The lower half of a model warship's bilge pump. Datum: the impeller's axis at the chamber's floor; x to port, y aft.
- The impeller is 24 mm across and runs 0.5 mm above the floor at 11,500 rpm, making about 1 bar. With its hub it reaches z = 10.5.
- A pump head closes the chamber at z = 11. Its spigot, a ring 27.6 mm across, 24.6 mm inside and 1 mm deep, is centred at (-1, 0.5). Water leaves upward into it at (-25, 9).
- A screen lies under the floor, at z = -2. Four 2.9 mm screws pass through screen and volute into the head, at x = ±9, y = ±15.5.
- The hole in the ship's floor is 42.6 mm across, with a slot 12.6 mm wide toward the outlet.
- The pump stands in air until water rises, and must then prime itself.
- Dirty fresh water; two a year.

An offset chamber with a duct turning upward would need cores in a mould, so I print it from nylon powder in one piece.

The body is 42 mm across with a 2 mm floor and a 14 mm intake. The chamber, 28 mm across, is centred on the head's spigot, off the impeller's axis. The gap round the impeller therefore grows from about 0.9 to 3.1 mm toward the outlet and collects the water as it goes. A 6 mm duct leads to the outlet, where a 5 mm hole rises to the head.

One bar asks little of these walls; the screws settle them. With 3.4 mm holes, at least 1.3 mm is left beside the chamber.

Trapped air would stop the pump from priming. A 1 mm hole at z = 7.5 lets it out forward. A 3 mm mouth, 6 mm deep, shortens the fine part to about 1.5 mm, so dirt clogs it less easily.

CAD program (CadQuery, mm):

```python
"""Volute. The chamber's floor is z = 0. It lies off centre, so that it widens toward the outlet. With four screws out it comes off, and bares the impeller."""

import cadquery as cq

PORT, STARBOARD = 1, -1
SIDES = (PORT, STARBOARD)
PUMP_D = 42
PUMP_FLOOR = 2
CHAMBER_D, CHAMBER_H, CHAMBER_AT, INTAKE_D, THROAT = 28, 11, (-1, 0.5), 14, 6
PRIMING_D, PRIMING_Z, PRIMING_MOUTH = 1, 7.5, (3, 6)  # it lets the chamber's air out, and passes about 17 litres an hour
PUMP_SCREWS = (18, 31)
PUMP_PORT = (-25, 9)
CLEAR = 3.4


def grid(size, at=(0, 0)):
    return [(at[0] + i * size[0] / 2, at[1] + j * size[1] / 2) for i in SIDES for j in SIDES]


def pump_plan(height):
    return (
        cq.Workplane("XY")
        .circle(PUMP_D / 2)
        .extrude(height)
        .pushPoints([(PUMP_PORT[0] / 2, PUMP_PORT[1])])
        .slot2D(abs(PUMP_PORT[0]) + 2 * THROAT, 2 * THROAT)
        .extrude(height)
    )


volute = pump_plan(PUMP_FLOOR + CHAMBER_H).translate((0, 0, -PUMP_FLOOR))
chamber = cq.Workplane("XY").pushPoints([CHAMBER_AT]).circle(CHAMBER_D / 2).extrude(CHAMBER_H)
throat = (
    cq.Workplane("XY")
    .pushPoints([(PUMP_PORT[0] / 2, PUMP_PORT[1])])
    .slot2D(abs(PUMP_PORT[0]) + THROAT, THROAT)
    .extrude(THROAT)
)
outlet = cq.Workplane("XY").pushPoints([PUMP_PORT]).circle(THROAT / 2 - 0.5).extrude(CHAMBER_H)

volute = (
    volute.cut(chamber)
    .cut(throat)
    .cut(outlet)
    .copyWorkplane(cq.Workplane("XY", origin=(0, 0, CHAMBER_H)))
    .pushPoints([(0, 0)])
    .hole(INTAKE_D)
    .pushPoints(grid(PUMP_SCREWS))
    .hole(CLEAR)
    # forward, as the water probe that starts the pump stands aft of it, and short, so that it stays clear
    .copyWorkplane(cq.Workplane("XZ", origin=(0, -PUMP_D / 2, 0)))
    .pushPoints([(0, PRIMING_Z)])
    .cboreHole(PRIMING_D, PRIMING_MOUTH[0], PRIMING_MOUTH[1], PUMP_D / 2)
)

result = volute
```
